Design the hand lever that seats and frees a hot-swap drive, 24,000 a year. Datum is its 3 mm steel pin, upright, at mid-height; x runs towards the near bay wall, y forwards.

The wall is at x = 11.9. A steel bridge on it reaches in to x = 9.6 and, with the tray home, spans y = 0.25 to 2.75. Opening the lever 45 degrees must draw the tray at least 4 mm; closing must push it home. The plug takes 40 N, the hand gives 30 N at most, and it may put all 30 N on the lever's end.

Closed, the lever's bar lies in a bezel recess between y = 4 and 9, with 22.7 mm of height at the pin. Beyond x = -62 and x = -6 the recess goes back to y = -11. A stop on its floor, sloping from x = 1.4, y = -7.8 back to x = 4.6, y = -11, ends the swing at 45 degrees. Screw bosses behind the pin leave 5.3 mm above and below the middle, and light pipes at x = 8 to 11 leave 5.5 mm above it. A latch hook catches it from in front at y = 6.3 and x = -70.5 to -74. The hook yields sideways when pushed. A torsion spring round the pin, 6.1 to 10.4 mm above the middle, presses on the lever's back 7 mm from the pin.

Pushing both ways on one fixed bridge calls for a fork. The toe lies behind the bridge and drives the tray in. The heel, set 35 degrees round, lies in front and pushes it out. At 45 degrees the heel has passed square by 10 degrees, so the tray moves 11.4 x sin 10° + 2.75 = 4.7 mm.

The toe reaches 11.4 mm, overlapping the bridge by 1.8 mm and clearing the wall by 0.5 mm. With 72 mm of lever that is about 6:1, so 40 N takes some 7 N.

A hand's full 30 N puts about 200 N on the toe and 41 MPa in its root, and the same in the 4.5 x 10 mm bar. I mould it in PA6-GF30 for that.

The tip is a stepped tongue with a ramp on its back that pushes the hook aside. The hub stops at 5.8 mm to leave the spring its room, and the bar is full height where the spring's leg bears. It parts at mid-height, with 0.5 degree draft both ways.

CAD program (OpenSCAD, mm):

```openscad
// Tray lever.

$fn = 96;

SIDES = [-1, 1];
DRAFT = 0.5;
PIN_D = 3;
KNUCKLE_H = 22.3;
LEVER_AT = [42, 13];
LEVER_L = 72;
LEVER_H = 10;
LEVER_BAR = [4.5, 9];
// the toe behind the catch draws the tray in, the heel before it pushes it out
FORK_R = 11.4;
FORK_T = 4.5;
FORK_ANGLE = 35;
BUTTON_AT = [-29, 6.5];
BUTTON_PAD = [12.8, 15.5];
TORSION_Z = 6.4;

eps = 0.01;
slope = tan(DRAFT);

// Inward normal of an edge of a counter-clockwise outline.
function normal(a, b) = let (d = b - a) [-d.y, d.x] / norm(d);

// Moves every edge of a convex, counter-clockwise outline inwards.
function inset(outline, by) =
    let (n = len(outline))
    [for (i = [0 : n - 1])
        let (
            p = outline[i],
            before = normal(outline[(i + n - 1) % n], p),
            after = normal(p, outline[(i + 1) % n])
        )
        p + by * (before + after) / (1 + before * after)];

// Extrudes an outline from the middle plane to both ends; the draft narrows it on the way.
module prism(outline, ends) {
    n = len(outline);
    polyhedron(
        points = [
            for (z = [ends[0], 0, ends[1]])
                for (p = inset(outline, abs(z) * slope)) [p.x, p.y, z]
        ],
        faces = concat(
            [[for (i = [0 : n - 1]) i]],
            [for (k = [0, n], i = [0 : n - 1])
                [k + i, k + n + i, k + n + (i + 1) % n]],
            [for (k = [0, n], i = [0 : n - 1])
                [k + i, k + n + (i + 1) % n, k + (i + 1) % n]],
            [[for (i = [n - 1 : -1 : 0]) 2 * n + i]]
        )
    );
}

function rectangle(u, v) = [[u[0], v[0]], [u[1], v[0]], [u[1], v[1]], [u[0], v[1]]];

face = LEVER_BAR[1];
hook = BUTTON_AT[1] + BUTTON_PAD[0] - LEVER_AT[1] - 0.05;
neck = FORK_T / 2;

// the tongue's sloping underside runs on into the bar, up to the height of the hook
tongue = [
    [-LEVER_L, hook],
    [-LEVER_L, hook - 0.9],
    [1.8 - LEVER_L, 3.5],
    [4 - LEVER_L, 3.5],
    [4 - LEVER_L + 2 * (hook - 3.5), hook]
];

function prong(tip) = [[0, 0], [FORK_R, 0], [FORK_R - 1, tip], [2, FORK_T], [0, 3]];

web = [[-neck, 0], [neck, 0], [neck, face - 2], [0.5, face], [-neck, face]];
knuckle_ends = [-KNUCKLE_H / 2, TORSION_Z - 0.6];

module knuckle() {
    r = 7.5 / 2;
    rotate_extrude()
        polygon([
            [0, knuckle_ends[0]],
            [r - abs(knuckle_ends[0]) * slope, knuckle_ends[0]],
            [r, 0],
            [r - knuckle_ends[1] * slope, knuckle_ends[1]],
            [0, knuckle_ends[1]]
        ]);
}

module pin_eye() {
    r = (PIN_D + 0.4) / 2;
    h = KNUCKLE_H / 2;
    rotate_extrude()
        polygon([
            [0, -h - eps],
            [r + eps * slope, -h - eps],
            [r - h * slope, 0],
            [r + eps * slope, h + eps],
            [0, h + eps]
        ]);
}

module lever() {
    difference() {
        union() {
            prism(rectangle([3 - LEVER_L, 0], LEVER_BAR), SIDES * LEVER_H / 2);
            prism(tongue, SIDES * LEVER_H / 2);
            // toe
            mirror([0, 1, 0]) prism(prong(FORK_T), SIDES * LEVER_H / 2);
            // heel
            rotate(FORK_ANGLE) prism(prong(FORK_T - 1), SIDES * LEVER_H / 2);
            prism(rectangle([-26, 0], LEVER_BAR), SIDES * 8);
            prism(rectangle([-12, -4], LEVER_BAR), SIDES * KNUCKLE_H / 2); // the spring's leg bears here
            prism(web, knuckle_ends);
            knuckle();
        }
        pin_eye();
    }
}

lever();
```
